Requirements for the hand of an oil-filled press gauge:
- It is read from 1 m against a black dial. Inner ticks lie between 27.4 and 32.6 mm from the axis, outer ones between 33.8 and 38.4 mm. Both scales are read with this one hand.
- Hub: a 4 mm neck through the hand, with a seat 5.2 mm across. The neck is riveted over in front.
- Axial room: screw heads end 1.1 mm behind the seat, and the window begins 3 mm in front of it.
- The dial stands upright, and a hairspring gives as little as 0.04 N mm. The hand's own weight must hardly turn the shaft in any position.
- Pressure drops make it swing back fast, through silicone oil.
- Quantity: 20,000 a year.

Weight matters most here, since the spring is so weak. I blank the hand from 0.46 mm aluminium and paint it white to stand out on black.

The needle is 37 mm long, so it crosses the inner scale and reaches well into the outer ticks. It narrows from 2.9 mm at the axis to a round 1.2 mm tip. That is fine enough to split a division and still more than twice the sheet's thickness, so it blanks cleanly.

Alone, this needle would have about 75 mm² of area centred 15.7 mm out. That is 75 × 0.46 × 2.7e-6 × 9.81 × 15.7 = 0.014 N mm, a third of the spring's torque. So a tail on the other side roughly balances it. The tail is only 18.3 mm long and never covers a tick; it flares to about 11.5 mm to put its weight far out.

Round the 4 mm hole is a boss of 8.6 mm, which leaves 2.3 mm of metal for the riveting.

CAD program (CadQuery, mm):

```python
"""Pointer."""

import cadquery as cq

POINTER_T = 0.46
BOSS_D = 8.6
NEEDLE_L = 37
NEEDLE_W = 2.9
POINT_W = 1.2
TAIL_L, TAIL_FLARE, TAIL_CORNER_R = 18.3, [(-3.5, 1.65), (-10.5, 3.25), (-16.8, 6.5)], 1.6
HUB_NECK_D = 4

neck, point = TAIL_FLARE[0], NEEDLE_L - POINT_W / 2

half = (
    cq.Workplane("XY")
    .moveTo(point, 0)
    .lineTo(point, POINT_W / 2)
    .lineTo(0, NEEDLE_W / 2)
    .lineTo(*neck)
    .threePointArc(TAIL_FLARE[1], TAIL_FLARE[2])
    .radiusArc((-TAIL_L, 0), -TAIL_L * 0.8)
    .close()
    .extrude(POINTER_T)
    .edges("|Z")
    .edges(">Y")
    .fillet(TAIL_CORNER_R)
)

boss = cq.Workplane("XY").circle(BOSS_D / 2).extrude(POINTER_T)
tip = cq.Workplane("XY").center(point, 0).circle(POINT_W / 2).extrude(POINTER_T)
bore = cq.Workplane("XY").circle(HUB_NECK_D / 2).extrude(POINTER_T)

result = half.mirror("XZ", union=True).union(boss).union(tip).cut(bore)
```
